Design the frame of a small, splash-proof steering servo; 8,000 a year. Datum: x from the case's middle toward the output, z up from the servo's underside; mm.

Covers of 40.5 x 21 close it at z 3 and z 14.2, with 2 mm screws at (±18.15, ±8.4) and a 0.7 rubber cord in each seam.

From below:
- motor, 15 across, axis (-4.8, 0), front face z 15.9, boss 4 x 0.8, two M1.6 screws on a 10 circle at 52°;
- sensor, 10 square, face z 13, boss 3.2 at (9.25, 0), screws at y ±7.1;
- board, top face z 7;
- grommet at the output end, 6.6 wide, up to z 7.3.

From above:
- 1.5 pins, feet z 17.4, at (-11.4, 0) and (-5.68, 3.58), their gears starting at z 18.95;
- 3 mm bush at (-0.36, -1.92), z 15.9 to 17.6, 77 N;
- bearing, 10 x 2.5, at (9.25, 0), top z 16.85, 158 N; on its axis a gear wheel, 16.1 across, turns from z 17.85 up.

Parts enter from two sides, so the frame is a rectangular tube with a deck near its top. Its many seats at this volume suit injection moulding, in PA6-GF30 for stiffness, with 1.2 mm walls and 0.5° draft.

The deck lies between z 13 and 14.2. The motor is taller, so a drum rises through the deck to z 17.1 and leaves 1.2 mm over the motor's face. A 4.03 mm hole centres its boss, and two arcs below the deck hold its can.

The pin seats and the bush's seat stand on the drum. The bush's seat is open to the motor's face, which takes its end. The bearing has a collar with a 1.2 mm wall; its seat is 0.15 mm deeper than the bearing, for end float, and is relieved under the inner ring.

Four ribs reach down to z 7 and stop the board. At the upper seam a step 0.5 mm high takes the rubber cord, and a 1 mm lip locates the upper cover.

The model, in CadQuery:

```python
"""Middle case."""

import math
import cadquery as cq

CASE_L, CASE_W, CORNER_R = 40.5, 21, 1.4
WALL = 1.2
DRAFT = 0.5
LOW_SEAM_Z = 3
HIGH_SEAM_Z = 14.2
EDGE_R, INSIDE_R = 0.3, 0.5
LEAD_IN = 0.3  # at the mouth of each seat, but 0.15 for the pins and the bush
LIP_T = 0.8
LIP_H = 1
LIP_PLAY = 0.05
SEAM_CORD, SEAM_GAP = 0.7, 0.5  # the seam rings stand out as a bead; they are squeezed by 28%, by 19% where the bottom cover bows
SCREW_INSET = 2.1
CASE_SCREW_HOLE = 2.2
POST_R = 2
SCREW_XY = [(sx * (CASE_L / 2 - SCREW_INSET), sy * (CASE_W / 2 - SCREW_INSET)) for sx in (-1, 1) for sy in (-1, 1)]
# Gears: module, teeth
MOTOR_PINION, FIRST_WHEEL = (0.3, 9), (0.3, 35)
FIRST_PINION, SECOND_WHEEL = (0.3, 10), (0.3, 35)
SECOND_PINION, THIRD_WHEEL = (0.3, 10), (0.3, 41)
THIRD_PINION, OUTPUT_WHEEL = (0.4, 10), (0.4, 39)
STAGES = [(MOTOR_PINION, FIRST_WHEEL), (FIRST_PINION, SECOND_WHEEL), (SECOND_PINION, THIRD_WHEEL), (THIRD_PINION, OUTPUT_WHEEL)]
CENTRES = [module * (pinion_teeth + wheel_teeth) / 2 for (module, pinion_teeth), (_, wheel_teeth) in STAGES]
MOTOR_PINION_Z, MOTOR_PINION_L = 19, 1.4
FAST_GEAR_Z = 18.95
BORE_LEAD = 0.15
FLOAT_BELOW = 0.05
RUN_PLAY = 0.03  # on the diameter
FAST_PIN_D = 1.5
FAST_PIN_Z = 17.4
PIN_BOSS_WALL = 1
THIRD_GEAR_Z = 17.65
BUSH_D = 3
BUSH_PROUD = 0.1
LOW_BUSH_TOP = THIRD_GEAR_Z - FLOAT_BELOW


def polar(radius, angle, centre=(0, 0)):
    return centre[0] + radius * math.cos(math.radians(angle)), centre[1] + radius * math.sin(math.radians(angle))


def bearing_to(a, b):
    return math.degrees(math.atan2(b[1] - a[1], b[0] - a[0]))


OUTPUT_XY, FIRST_XY, SECOND_ANGLE = (9.25, 0), (-11.4, 0), 32
SECOND_XY = polar(CENTRES[1], SECOND_ANGLE, FIRST_XY)
MOTOR_XY = polar(CENTRES[0], 0, FIRST_XY)
SPAN = math.dist(SECOND_XY, OUTPUT_XY)
SWING = math.degrees(math.acos((CENTRES[2] ** 2 + SPAN**2 - CENTRES[3] ** 2) / (2 * CENTRES[2] * SPAN)))
THIRD_XY = polar(CENTRES[2], bearing_to(SECOND_XY, OUTPUT_XY) - SWING, SECOND_XY)
BEARING = (6, 10, 2.5)
LOW_BEARING_Z = 14.35
RING_T, RING_RELIEF = 0.45, 0.15
END_FLOAT = 0.15
DECK_Z = HIGH_SEAM_Z - WALL  # underside
MOTOR_D = 15
MOTOR_FACE_Z = 15.9
MOTOR_PLAY = 0.1
MOTOR_BOSS_D = 4
MOTOR_PCD = 10
MOTOR_SCREW_ANGLE = 52
MOTOR_SCREW_HOLE = 1.8
MOTOR_SCREW_XY = [polar(MOTOR_PCD / 2, MOTOR_SCREW_ANGLE + turn, MOTOR_XY) for turn in (0, 180)]
DRUM_T, DRUM_TOP_Z = 1, MOTOR_FACE_Z + WALL
CRADLE_W = 12
CRADLE_H = 3
POT_BUSH_D = 3.2
POT_EAR_Y = 7.1
POT_SCREW_D = 1.7
POT_SCREW_PILOT = 1.35
POT_BOSS_Z = 17.5
POT_SCREW_XY = [(OUTPUT_XY[0], side * POT_EAR_Y) for side in (-1, 1)]
BOARD_Z = 6.2
BOARD_T = 0.8
LEDGE_X, LEDGE_W, LEDGE_Y = (6, 14), 1.2, 8.2
GROMMET_W = 6.6
GROMMET_TOP_Z = 7.3


def level(z):
    return cq.Workplane("XY", origin=(0, 0, z))


def at(xy, z):
    return (*xy, z)


def slope(height, angle=DRAFT):
    return height * math.tan(math.radians(angle))


def case_outline():
    return cq.Sketch().rect(CASE_L, CASE_W).vertices().fillet(CORNER_R)


def seam_outline(inset=SEAM_CORD):
    """The step round which a seam ring is stretched; its corners are centred on the screws."""
    return cq.Sketch().rect(CASE_L - 2 * inset, CASE_W - 2 * inset).vertices().fillet(SCREW_INSET - inset)


def room_outline(inset=0, narrowing=0):
    """The inside of the case, between its four corner posts; narrowing keeps the centres of its corners."""
    x, y = CASE_L / 2 - WALL - inset - narrowing, CASE_W / 2 - WALL - inset - narrowing
    post = SCREW_INSET + POST_R - WALL
    quarter = [(x, y - post), (x - post, y - post), (x - post, y)]
    corners = [(sx * u, sy * v) for sx, sy in ((1, 1), (-1, 1), (-1, -1), (1, -1)) for u, v in quarter[::sx * sy]]
    at_posts = cq.selectors.BoxSelector((EDGE_R - x, EDGE_R - y, -1), (x - EDGE_R, y - EDGE_R, 1))
    return (
        cq.Sketch()
        .polygon(corners + corners[:1])
        .vertices(at_posts)
        .fillet(post - 2 * EDGE_R + narrowing)
        .reset()
        .vertices(-at_posts)
        .fillet(INSIDE_R - narrowing)
        .reset()
    )


def turned(*points):
    """A round body about z, from its half section (radius, z)."""
    return cq.Workplane("XZ").polyline(points).close().revolve(360, (0, 0, 0), (0, 1, 0))


def seat(d, depth, lead=LEAD_IN):
    """A blind seat with a lead-in; its mouth lies on z = 0, and a negative depth runs down."""
    return turned((0, 0), (d / 2 + lead / 2, 0), (d / 2, math.copysign(lead, depth)), (d / 2, depth), (0, depth))


PIN_XY = [FIRST_XY, SECOND_XY]

bore, outside, width = BEARING
pocket_r = (MOTOR_D + MOTOR_PLAY) / 2
case = level(LOW_SEAM_Z).placeSketch(case_outline()).extrude(HIGH_SEAM_Z - SEAM_GAP - LOW_SEAM_Z, taper=DRAFT)
case = case.union(level(HIGH_SEAM_Z - SEAM_GAP).placeSketch(seam_outline()).extrude(SEAM_GAP))

# Lip that locates the gear cover, and the drum over the motor
lip = (
    level(HIGH_SEAM_Z)
    .placeSketch(room_outline(LIP_PLAY))
    .extrude(LIP_H)
    .faces(">Z")
    .edges()
    .chamfer(LEAD_IN / 2)
    .cut(level(HIGH_SEAM_Z).placeSketch(room_outline(LIP_PLAY + LIP_T)).extrude(LIP_H))
)
case = case.union(lip)
case = case.union(level(HIGH_SEAM_Z).pushPoints([MOTOR_XY]).circle(pocket_r + DRUM_T).extrude(DRUM_TOP_Z - HIGH_SEAM_Z))

# Room under the deck, and the motor's pocket
room_h = DECK_Z - LOW_SEAM_Z
room = (
    level(LOW_SEAM_Z)
    .placeSketch(room_outline(), room_outline(narrowing=slope(room_h)).moved(cq.Location(cq.Vector(0, 0, room_h))))
    .loft(ruled=True)
    .faces(">Z")
    .edges()
    .fillet(EDGE_R)
)
case = case.cut(room)
# Two arcs that hold the motor's can
cradle = (
    cq.Workplane("XY", origin=at(MOTOR_XY, DECK_Z - CRADLE_H))
    .circle(pocket_r + DRUM_T)
    .circle(pocket_r)
    .extrude(CRADLE_H)
    .intersect(cq.Workplane("XY", origin=at(MOTOR_XY, DECK_Z)).box(2 * MOTOR_D, CRADLE_W, 3 * CRADLE_H))
)
case = case.union(cradle)
pocket_h = MOTOR_FACE_Z - DECK_Z + CRADLE_H
pocket = turned((0, 0), (pocket_r + LEAD_IN / 2, 0), (pocket_r + slope(pocket_h), LEAD_IN), (pocket_r, pocket_h), (0, pocket_h))
case = case.cut(pocket.translate(at(MOTOR_XY, DECK_Z - CRADLE_H)))

# Lower seats of the gear pins, and of the third gear's bush, which stands on the motor's face
mouth = FAST_GEAR_Z - FLOAT_BELOW
case = case.union(level(DRUM_TOP_Z).pushPoints(PIN_XY).circle(FAST_PIN_D / 2 + PIN_BOSS_WALL).extrude(mouth - DRUM_TOP_Z))
for xy in PIN_XY:
    case = case.cut(seat(FAST_PIN_D, FAST_PIN_Z - mouth, BORE_LEAD).translate(at(xy, mouth)))
mouth = LOW_BUSH_TOP - BUSH_PROUD
case = case.union(level(DRUM_TOP_Z).pushPoints([THIRD_XY]).circle(BUSH_D / 2 + WALL).extrude(mouth - DRUM_TOP_Z))
case = case.cut(seat(BUSH_D, MOTOR_FACE_Z - mouth, BORE_LEAD).translate(at(THIRD_XY, mouth)))
case = case.cut(
    seat(MOTOR_BOSS_D + RUN_PLAY, MOTOR_PINION_Z + MOTOR_PINION_L - MOTOR_FACE_Z).translate(at(MOTOR_XY, MOTOR_FACE_Z))
)
case = case.cut(level(MOTOR_FACE_Z).pushPoints(MOTOR_SCREW_XY).circle(MOTOR_SCREW_HOLE / 2).extrude(WALL))

# Seat of the lower bearing, relief for its inner ring, and the hole that centres the potentiometer
mouth = LOW_BEARING_Z + width
case = case.union(level(HIGH_SEAM_Z).pushPoints([OUTPUT_XY]).circle(outside / 2 + WALL).extrude(mouth - HIGH_SEAM_Z))
case = case.cut(seat(outside, -width - END_FLOAT).translate(at(OUTPUT_XY, mouth)))
case = case.cut(
    level(mouth).pushPoints([OUTPUT_XY]).circle(outside / 2 - RING_T).extrude(-(width + END_FLOAT + RING_RELIEF))
)
case = case.cut(seat(POT_BUSH_D + RUN_PLAY, WALL).translate(at(OUTPUT_XY, DECK_Z)))
boss_h = POT_BOSS_Z - HIGH_SEAM_Z
pot_boss = turned((0, 0), (POT_SCREW_D + slope(boss_h), 0), (POT_SCREW_D, boss_h), (0, boss_h))
for xy in POT_SCREW_XY:
    case = case.union(pot_boss.translate(at(xy, HIGH_SEAM_Z)))
    case = case.cut(seat(POT_SCREW_PILOT, POT_BOSS_Z - DECK_Z).translate(at(xy, DECK_Z)))

# Ribs on which the board stops
ribs = (
    cq.Workplane("YX", origin=(0, 0, DECK_Z))
    .pushPoints([(side * (LEDGE_Y + WALL / 2), x) for x in LEDGE_X for side in (-1, 1)])
    .rect(WALL + 0.1, LEDGE_W)
    .extrude(DECK_Z - BOARD_Z - BOARD_T, taper=DRAFT)
)
case = case.union(ribs)

# Notch for the grommet, and holes of the case screws
neck_top = GROMMET_W / 2 - slope(GROMMET_TOP_Z - LOW_SEAM_Z, 4 * DRAFT)
notch = (
    cq.Workplane("YZ", origin=(CASE_L / 2, 0, 0))
    .polyline([
        (-GROMMET_W / 2, LOW_SEAM_Z),
        (GROMMET_W / 2, LOW_SEAM_Z),
        (neck_top, GROMMET_TOP_Z),
        (-neck_top, GROMMET_TOP_Z),
    ])
    .close()
    .extrude(-2 * WALL)
    .edges("|X and >Z")
    .fillet(1)
)
case = case.cut(notch)
hole_h = HIGH_SEAM_Z - LOW_SEAM_Z
screw_hole = turned((0, 0), (CASE_SCREW_HOLE / 2 + slope(hole_h), 0), (CASE_SCREW_HOLE / 2, hole_h), (0, hole_h))
for xy in SCREW_XY:
    case = case.cut(screw_hole.translate(at(xy, LOW_SEAM_Z)))

result = case
```
